We need 1,200 covers a year for the rear of a robot's elbow, where a belt pulley turns behind a 110 mm round opening. Datum is the pulley's axis and the machined face round the opening.

That face is the floor of a round recess, 148 mm across. It has four M4 threads on a 126 mm circle. The pulley's screw heads spin at up to 3,600 rpm and come within 1.5 mm of the datum plane from inside, so nothing may reach inwards. A plastic cable tube, 34 mm outside, comes out through the middle and turns 155° each way; it must not rub.

The cover keeps grinding dust and fingers off the belt. It carries no load beyond a knock, and comes off when the belt is serviced.

With only 1.5 mm to the spinning screw heads, the cover has to be flat, with no pressed rim or stiffening. A disc of 2 mm 5052 aluminium sheet does it, cut by laser, tumbled to take off the burr and powder-coated.

The disc is 142 mm across. It overlaps the 110 mm opening by 16 mm all round, and leaves 3 mm to the wall of the recess, so it drops in without fitting. Four 4.5 mm holes on the 126 mm circle take M4 screws.

The centre hole is 35 mm, which leaves 0.5 mm round the turning tube. That is enough to keep the tube free and still small enough to hold back most dust. A rubbing seal there would wear and add drag for little gain.

The part in build123d (millimetres):

```python
"""J4 belt cover."""

import math
from dataclasses import dataclass
from functools import cache
from build123d import *

ELBOW_OFFSET = 200
PITCH = {3: 0.5, 4: 0.7, 5: 0.8, 6: 1, 8: 1.25, 10: 1.5, 12: 1.75, 16: 2}
CLEARANCE = {3: 3.4, 4: 4.5, 5: 5.5, 6: 6.6, 8: 9, 10: 11, 12: 14, 16: 18}
CAP_HEAD = {3: (5.5, 2.5), 4: (7, 3), 5: (8.5, 4), 6: (10, 5), 8: (13, 6), 10: (16, 8), 12: (18, 10), 16: (24, 14)}  # ISO 4762: head, key
LEAD_IN = 0.5


def top(z, x=0, y=0):
    return Plane((x, y, z), (1, 0, 0), (0, 0, 1))


def rear(x, y=0, z=0):
    return Plane((x, y, z), (0, -1, 0), (-1, 0, 0))


def polar(r, angle):
    return r * math.cos(math.radians(angle)), r * math.sin(math.radians(angle))


def ring(pcd, count, start=0):
    return [polar(pcd / 2, start + 360 * k / count) for k in range(count)]


def oblong(x0, x1, y0, y1, r):
    return [(x0, y0, r), (x1, y0, r), (x1, y1, r), (x0, y1, r)]


def square(side, r):
    return oblong(-side / 2, side / 2, -side / 2, side / 2, r)


def placed(link, face, points, piece):
    return [link * face.location * Pos(*p) * piece for p in points]


CENTRE = [(0, 0)]
FLIP = Rot(180, 0, 0)


@dataclass
class Pocket:
    """All above floor, to height, within a diameter or an outline. seat: a bore that locates, with a lead-in this far above the floor."""
    floor: Plane
    shape: object
    height: float
    points: tuple = ((0, 0),)
    seat: float = 0

    def cutter(self):
        if isinstance(self.shape, list):
            return Solid.extrude(outline(self.shape), (0, 0, self.height))
        r = self.shape / 2
        mouth = [(r, self.seat - LEAD_IN), (r + LEAD_IN, self.seat), (0, self.seat)] if self.seat else [(r, self.height), (0, self.height)]
        return spun([(0, 0), (r, 0), *mouth])


@dataclass
class Drilling:
    """Holes from the face down: d to depth, then the drill's point. thread: the tapped length of a thread d. mouth: the diameter of a countersink."""
    face: Plane
    points: list
    d: float
    depth: float
    thread: float = 0
    fine: float = 0
    reamed: bool = False
    mouth: float = 0
    point: float = 140

    @property
    def pitch(self):
        return self.fine or PITCH[self.d]

    @property
    def drill(self):
        return round(self.d - self.pitch + 0.01, 1) if self.thread else self.d

    def cutter(self):
        r, core = self.d / 2, self.drill / 2
        step = [(r, -self.thread), (core, -self.thread)] if self.thread else []
        lead = [(self.mouth / 2, 0), (r, r - self.mouth / 2)] if self.mouth else [(r, 0)]
        return spun([(0, 0), *lead, *step, (core, -self.depth), (0, -self.depth - core * math.tan(math.radians(90 - self.point / 2)))])


def tapped(face, points, m, length, fine=0):
    return Drilling(face, points, m, length + 2 * (fine or PITCH[m]), length, fine)


@dataclass
class Screws:
    """Cap screws m x length that clamp a thickness grip onto face. washer: diameter and thickness of a captive one."""
    face: Plane
    points: list
    m: int
    length: float
    grip: float
    washer: tuple = (0, 0)

    @property
    def reach(self):
        return self.length - self.washer[1] - self.grip + 2 * PITCH[self.m]

    def threads(self, face=None):
        return tapped(face or self.face, self.points, self.m, self.reach)

    def holes(self, face=None):
        return Drilling((face or self.face).offset(self.grip), self.points, CLEARANCE[self.m], self.grip + 0.5)

    @property
    def clearance(self):
        return self.points, CLEARANCE[self.m]

    @property
    def seat(self):
        """Under the head of a single screw, looking down its shank."""
        return self.face.offset(self.grip).location * FLIP

    def counterbores(self, height, face=None):
        return Pocket((face or self.face).offset(self.grip), max(CAP_HEAD[self.m][0], self.washer[0]) + 1, height, self.points)

    def placed(self, link):
        return placed(link, self.face.offset(self.grip), self.points, make_cap_screw(self.m, self.length, self.washer))


def machine(*features):
    """Takes pockets and holes out of the part that is being built."""
    cutters = [cutter for f in features for cutter in placed(Pos(), f.floor if isinstance(f, Pocket) else f.face, f.points, f.cutter())]
    if cutters:
        add(cutters, mode=Mode.SUBTRACT)


def outline(corners):
    """A face through corners (x, y) or (x, y, radius)."""
    points, turns = [Vector(*c[:2]) for c in corners], []
    for k, (p, corner) in enumerate(zip(points, corners)):
        r = corner[2] if len(corner) > 2 else 0
        a, b = (points[k - 1] - p).normalized(), (points[(k + 1) % len(points)] - p).normalized()
        half = math.radians(a.get_angle(b)) / 2
        turns.append((p + a * (r / math.tan(half)), p + (a + b).normalized() * (r / math.sin(half) - r), p + b * (r / math.tan(half))) if r else (p,))
    edges = []
    for before, turn in zip(turns[-1:] + turns, turns):
        if (turn[0] - before[-1]).length > 1e-6:
            edges.append(Edge.make_line(before[-1], turn[0]))
        if len(turn) > 1:
            edges.append(Edge.make_three_point_arc(*turn))
    face = Face(Wire(edges))
    return face if face.normal_at().Z > 0 else outline(corners[::-1])


def spun(profile, face=Plane.XY):
    """A body of revolution about the face's normal, from corners (radius, height) or (radius, height, fillet)."""
    return face * Solid.revolve(Plane.XZ * outline(profile), 360, Axis.Z)


def edged(profile, size=LEAD_IN):
    """The profile with a chamfer on every square outside corner."""
    turn = math.copysign(1, sum(a[0] * b[1] - b[0] * a[1] for a, b in zip(profile, profile[1:] + profile[:1])))
    corners = []
    for before, corner, after in zip(profile[-1:] + profile, profile, profile[1:] + profile[:1]):
        p = Vector(*corner[:2])
        a, b = Vector(*before[:2]) - p, Vector(*after[:2]) - p
        square = len(corner) == 2 and p.X > 0 and abs(a.dot(b)) < 1e-6 and turn * b.cross(a).Z > 0 and min(a.length, b.length) > 2 * size
        corners += [tuple(p + way.normalized() * size)[:2] for way in (a, b)] if square else [corner]
    return corners


def turn(profile, size=LEAD_IN):
    """Revolves a profile (radius, height), its edges chamfered, into the part that is being built."""
    revolve(Plane.XZ * outline(edged(profile, size)), Axis.Z)


def disc(d):
    return square(d, d / 2)


def plate(corners, thickness, *holes):
    """A flat blank with holes (points, diameter or outline), into the part that is being built."""
    extrude(outline(corners), thickness)
    machine(*(Pocket(top(0), shape, thickness, points) for points, shape in holes))


BARREL_REAR = 98


def hexagon(across_flats):
    return ring(across_flats / math.cos(math.radians(30)), 6)


@cache
def make_cap_screw(m, length, washer):
    (head, key), (d, t) = CAP_HEAD[m], washer
    collar = [(d / 2, 0), (d / 2, t)] if t else []
    with BuildPart() as screw:
        turn([(0, t - length), (m / 2, t - length), (m / 2, 0), *collar, (head / 2, t), (head / 2, t + m), (0, t + m)], 0.3 if t else min(m / 10, 0.6))
        machine(Pocket(top(t + 0.45 * m), hexagon(key), m))
    return screw.part


J4_TUBE_D = 34
THIN = 2
BELT_COVER_SCREWS = Screws(rear(BARREL_REAR, 0, ELBOW_OFFSET), ring(126, 4, 45), 4, 8, THIN)

with BuildPart() as cover:
    plate(disc(142), THIN, BELT_COVER_SCREWS.clearance, (CENTRE, J4_TUBE_D + 1))

result = cover.part
```
